Seals and steadies the lead where it leaves a small servo's metal case. Datum: the case's end face x = 0, +x outward.

- Slot in the end wall: 6.4 mm wide, 3.3 mm high, open at the bottom until a flat cover closes it. The cover's seal, a 0.7 mm rubber ring in a groove 0.52 mm deep, crosses under the slot in an arc: between x = -1.3 and -0.4 at the middle, and about 0.6 mm further in at the slot's sides.
- The wall is 1.7 mm thick at the middle; its inner face is a hollow of 8.3 mm radius. In the lowest 1 mm, a rebate for the circuit board leaves 1.2 mm of wall and a radius of 8.8 mm.
- A circuit board ends at x = -3.5.
- Lead: three separate cores, each 1.3 mm, side by side at 1.5 mm, at half the slot's height. They are threaded in before soldering.
- Outside, no more than 1.9 mm may stand proud, so that the servo passes its chassis opening.
- Splashes, dust, some grease.
- 20,000 a year.

NBR stands the grease and seals by being squeezed. The waist is 6.8 mm wide and 3.7 mm high for a 6.4 x 3.3 mm slot, so the cover presses it 0.4 mm as it closes. The cover's seal stands 0.18 mm out of its groove and presses into the underside of the waist, which takes the wall's place as its sealing face across the slot.

A flange on each side of the wall, 8.4 mm wide, keeps it from being pulled through. The outer one is flat and 0.9 mm thick. The inner one is curved to 8.3 mm radius to lie against the hollow, and runs back to x = -3.3, just short of the board. In the lowest 1 mm, at the rebate, it stands 0.5 mm clear of the wall and holds nothing.

Each core has its own 1.1 mm hole, 0.2 mm tight, because one shared hole would leave gaps between round cores. Only 0.4 mm of rubber lies between holes, so the cores want threading with care. A tapered nose carries the holes out to 1.8 mm, within the 1.9 allowed, and supports the cores where they bend.

It is compression moulded, with three loose pins for the holes.

The model, in FreeCAD:

```python
"""Grommet. Along X, with the case's end face at x = 0."""

import math

import FreeCAD as App
import Part
from FreeCAD import Vector

CASE_L = 39
CASE_W = 20
END_X = (CASE_L - CASE_W) / 2  # from the case's middle to the centre of the hollow in its end wall
BAY_W = 16.6
SLOT_W, SLOT_H = 6.4, 3.3
BOARD_END = 16
GROMMET_FLANGE_W, GROMMET_FLANGE_T, GROMMET_NOSE, GROMMET_SQUEEZE = 8.4, 0.9, 1.8, 0.4
GROMMET_BACK = CASE_L / 2 - BOARD_END - 0.2
LEAD_HOLE_D, LEAD_PITCH = 1.1, 1.5  # the grommet grips and seals each core


def lead_way():
    """A hole for each core of the lead, along X."""
    return [
        Part.makeCylinder(LEAD_HOLE_D / 2, 2 * GROMMET_BACK,
                          Vector(-GROMMET_BACK, i * LEAD_PITCH, 0), Vector(1, 0, 0))
        for i in (-1, 0, 1)
    ]


def nose_profile(x, inset):
    """The nose's outline at x, drawn in by inset."""
    r = (SLOT_H - 0.1) / 2
    y = SLOT_W / 2 - r
    r -= inset
    return Part.Wire([
        Part.LineSegment(Vector(x, -y, -r), Vector(x, y, -r)).toShape(),
        Part.Arc(Vector(x, y, -r), Vector(x, y + r, 0), Vector(x, y, r)).toShape(),
        Part.LineSegment(Vector(x, y, r), Vector(x, -y, r)).toShape(),
        Part.Arc(Vector(x, -y, r), Vector(x, -y - r, 0), Vector(x, -y, -r)).toShape(),
    ])


height = SLOT_H + GROMMET_SQUEEZE
flange = Part.makeBox(GROMMET_FLANGE_T, GROMMET_FLANGE_W, height,
                      Vector(0, -GROMMET_FLANGE_W / 2, -height / 2))
flange = flange.makeFillet(0.6, [e for e in flange.Edges if abs(e.Length - GROMMET_FLANGE_T) < 1e-6])

# The waist, and the inner flange that lies against the wall's hollow
inner_flange = Part.makeCylinder(BAY_W / 2, height, Vector(END_X - CASE_L / 2, 0, -height / 2))
inner_flange = inner_flange.common(
    Part.makeBox(GROMMET_BACK, GROMMET_FLANGE_W, height,
                 Vector(-GROMMET_BACK, -GROMMET_FLANGE_W / 2, -height / 2)))
waist_w = SLOT_W + GROMMET_SQUEEZE
waist = Part.makeBox(GROMMET_BACK, waist_w, height,
                     Vector(-GROMMET_BACK, -waist_w / 2, -height / 2))

nose = Part.makeLoft([
    nose_profile(0, 0),
    nose_profile(GROMMET_NOSE, GROMMET_NOSE * math.tan(math.radians(3))),
], True, True)

grommet = flange.multiFuse([inner_flange, waist, nose]).removeSplitter()
grommet = grommet.cut(lead_way())

result = grommet
Part.show(result)
```
